A tile cutter's head slides along two parallel rails, and this is one of them. Measured from mid-length, each end enters a blind plastic socket whose mouth is at 384 mm and whose floor is at 399 mm; ribs in the socket leave 14.9 mm across and are meant to be shaved by the rail. A plastic sleeve with a 15.2 mm bore, about 50 mm long, runs dry along the rail. In the worst case it lifts the rail with 525 N at mid-span, and the rail must spring back straight. Water and abrasive tile dust settle on it. Yearly need: 60,000.

The worst moment is 525 x 768 / 4 = 101,000 Nmm. A solid 15 mm bar has a section modulus of 331 mm³, so it works at 304 MPa. Bright drawn C45 yields at about 500 MPa and comes straight and to size, so it needs no grinding. Hard chrome keeps off rust and gives the plastic sleeve a smooth, hard track.

The rail is 796 mm long, 2 mm less than the distance between the socket floors. That leaves room for the cutting tolerance, so both sockets seat fully, and still traps the rail endways. A 1 mm chamfer at each end leads it into the sleeve and past the crush ribs.

The part in CadQuery (millimetres):

```python
"""Rail."""

import cadquery as cq

RAIL_D = 15
SUPPORT_X = 384
SOCKET_DEPTH, END_PLAY, LEAD_IN = 15, 2, 1
RAIL_L = 2 * (SUPPORT_X + SOCKET_DEPTH) - END_PLAY

result = (
    cq.Workplane("YZ")
    .circle(RAIL_D / 2)
    .extrude(RAIL_L / 2, both=True)
    .faces("<X or >X")
    .edges()
    .chamfer(LEAD_IN)
)
```
